The volume knob of a pipette turns this drum, which shows the last digit (0 or 5), gives ten clicks a turn and drives the tens. One turn is 50 µL; slack toward the shaft should stay under 1 µL.

Heights from its underside:
- It runs on a post, 7.96 mm across at 0 and 7.89 mm at its top, 4.2 mm.
- A shaft, 4.6 mm across with flats 3 mm apart, slides through from above; its end moves between 4.8 and −11.5 mm. A 5.2 mm rod head follows its end.
- A lid lies from 6.4 to 8.2 mm, with a 9.6 mm hole.
- Two spring arms, 4.8 N/mm each, lie from 8.4 to 12.4 mm. Their 90° noses, rounded at 0.25 mm, stand 4.0 mm from the axis when free, and the lid comes on from above. The noses face each other across the axis, one of them on the side of the window where the figure is read; the pinion below stands 90° round from both.
- An 8-tooth pinion, module 0.7, shift +0.25, stands 9.8 mm off-axis. All its teeth reach 0.9 mm, every second one 2.0 mm. It must turn 90° at every second click.

Keep within 8 mm radius. Build: 30,000 a year.

Five carries a turn need five pairs of teeth, 72° apart. The two teeth of a pair are 18° apart, so a 90° pinion move takes 36° of drum, exactly one click. Between pairs a rim of 7.45 mm radius locks the pinion. The figure band above it ends at 6.1 mm, 0.3 mm under the lid.

A 9 mm ring rises through the lid to the arms. Its ten notches are 0.45 mm deep with 45° flanks. The arms bend 0.15 mm in a notch and 0.5 mm at a crest, so each presses with 0.7 to 2.4 N. A chamfer on top starts at 3.8 mm radius, inside the noses, and spreads them as the lid goes on.

The slot for the shaft is 3.1 mm wide. Its 0.1 mm of play is about 3.3°, or 0.5 µL. Below it a conical roof clears the rod's head at its highest position.

Acetal slides well on the shaft. All features lie along one pull, so a two-plate injection mould makes the drum.

The model, in CadQuery:

```python
"""Drive drum. The units wheel, with the click ring on top. It carries at every second click, within that one click."""

import cadquery as cq
from math import acos, cos, degrees, pi, radians, sin, tan

DRAFT = 0.5
PLAY = 0.2
LEAN = tan(radians(DRAFT))
GATE_SINK = 0.4  # a gate's scar lies this far below a face that fits or runs
PITCH = 0.635
CLICKS = 10
OVERRUN = PITCH  # the stops lie one turn beyond 100 and 1000 µL
TAIL_D = 4.6
KEY_AF = 3
DIGIT, RIM_R, PLACES, WHEELS = 6.4, 7.45, 10, 3
MODULE = 0.7
WHEEL_TEETH = 20
SHIFT = 0.25
BACKLASH = 0.14
ROOT_R = 5.9
JOURNAL_PLAY = 0.07
END_PLAY = 0.3
KEY_PLAY = 0.1
CARRY_H = 1.2
LOCK_H = 1.1
WHEEL_Z = 31.2
PLATE_T = 1.8
POST_D = 8.4
POST_H = 23.4
DRUM_Z = WHEEL_Z + WHEELS * DIGIT
LID_Z = WHEEL_Z + (WHEELS + 1) * DIGIT
SHAFT_Z = WHEEL_Z + POST_H
CLICK_R = 4.5
CLICK_DEPTH = 0.45
ARM_H = 4
PAWL_H = PLATE_T + PLAY + ARM_H
ROD_HEAD = (5.2, 1.5)


def turned(points):
    """A round piece about Z, from the points (radius, height) of its outline."""
    return cq.Workplane("XZ").polyline(points).close().revolve(360, (0, 0, 0), (0, 1, 0))


def polar(r, angle):
    return r * cos(radians(angle)), r * sin(radians(angle))


def post_r(z):
    return POST_D / 2 - 0.05 - (z - WHEEL_Z) * LEAN


def tooth(teeth, shift, root, tip):
    """The outline of one involute tooth of 20 degrees on the x axis."""
    angle = radians(20)
    base, thick = MODULE * teeth / 2 * cos(angle), MODULE * (pi / 2 + 2 * shift * tan(angle)) - BACKLASH / 2

    def flank(r, side):
        a = acos(min(1, base / r))
        return polar(r, side * degrees(thick / (MODULE * teeth) + tan(angle) - angle - tan(a) + a))

    low, mid = root - 0.1, (root + 2 * tip) / 3
    return (
        cq.Workplane("XY")
        .moveTo(*flank(low, 1))
        .threePointArc(flank(mid, 1), flank(tip, 1))
        .threePointArc((tip, 0), flank(tip, -1))
        .threePointArc(flank(mid, -1), flank(low, -1))
        .lineTo(root - 0.5, 0)
        .close()
    )


def digit_band(top, carries):
    """For each carry two teeth and a notch in the locking rim, and the band with its ticks."""
    step, lock = 360 / WHEEL_TEETH, CARRY_H + LOCK_H
    band = turned([(0, CARRY_H), (RIM_R, CARRY_H), (RIM_R, lock), (RIM_R - (top - lock) * LEAN, top), (0, top)])
    notch = (
        cq.Workplane("XY")
        .polyline([(1, 0.3), polar(RIM_R + 1, step / 2), polar(RIM_R + 1, 1.5 * step)])
        .close()
        .extrude(lock)
    )
    gear = cq.Workplane("XY").circle(ROOT_R).extrude(lock)
    one_tooth = tooth(WHEEL_TEETH, -SHIFT, ROOT_R, RIM_R - 0.02).extrude(lock)
    for i in range(carries):
        turn = i * 360 / carries
        band = band.cut(notch.rotate((0, 0, 0), (0, 0, 1), turn))
        for angle in (step / 2, 1.5 * step):
            gear = gear.union(one_tooth.rotate((0, 0, 0), (0, 0, 1), turn + angle))
    ticks = (
        cq.Workplane("XY", origin=(0, 0, top - 0.4))
        .polarArray(RIM_R + 0.2, -90, 360, PLACES)
        .rect(1, 0.5)
        .extrude(1)
    )
    # a pocket for the gate
    pocket = cq.Workplane("XY", origin=(RIM_R - GATE_SINK + 0.5, 0, lock)).rect(1, 1).extrude(top)
    return band.union(gear).cut(ticks).cut(pocket)


band, top = LID_Z - DRUM_Z - END_PLAY, LID_Z - DRUM_Z + PAWL_H
journal, roof, head = post_r(SHAFT_Z) + JOURNAL_PLAY, SHAFT_Z + END_PLAY - DRUM_Z, ROD_HEAD[0] / 2 + 0.3

# the click ring, whose chamfer spreads the arms as the lid goes on
ring = turned([(0, band), (CLICK_R, band), (CLICK_R, top - 0.6), (CLICK_R - 0.7, top), (0, top)])
drum = digit_band(band, CLICKS // 2).union(ring)
valley = CLICK_R - CLICK_DEPTH
click = (
    cq.Workplane("XY", origin=(0, 0, band))
    .polyline([(valley, 0), (valley + 0.7, -0.7), (valley + 0.7, 0.7)])
    .close()
    .extrude(top - band)
)
for i in range(CLICKS):
    drum = drum.cut(click.rotate((0, 0, 0), (0, 0, 1), 90 + i * 360 / CLICKS))

# its bore on the post, with a conical roof that clears the rod's head, and the slot for the shaft's flats
bore = turned([(0, 0), (journal + roof * LEAN, 0), (journal, roof), (head, roof + OVERRUN),
               (1, roof + OVERRUN + head - 1), (0, roof + OVERRUN + head - 1)])
slot = (
    cq.Workplane("XY")
    .circle(TAIL_D / 2 + 0.15)
    .extrude(top)
    .intersect(cq.Workplane("XY").rect(2 * TAIL_D, KEY_AF + KEY_PLAY).extrude(top))
)
drum = drum.cut(bore).cut(slot)

result = drum
```
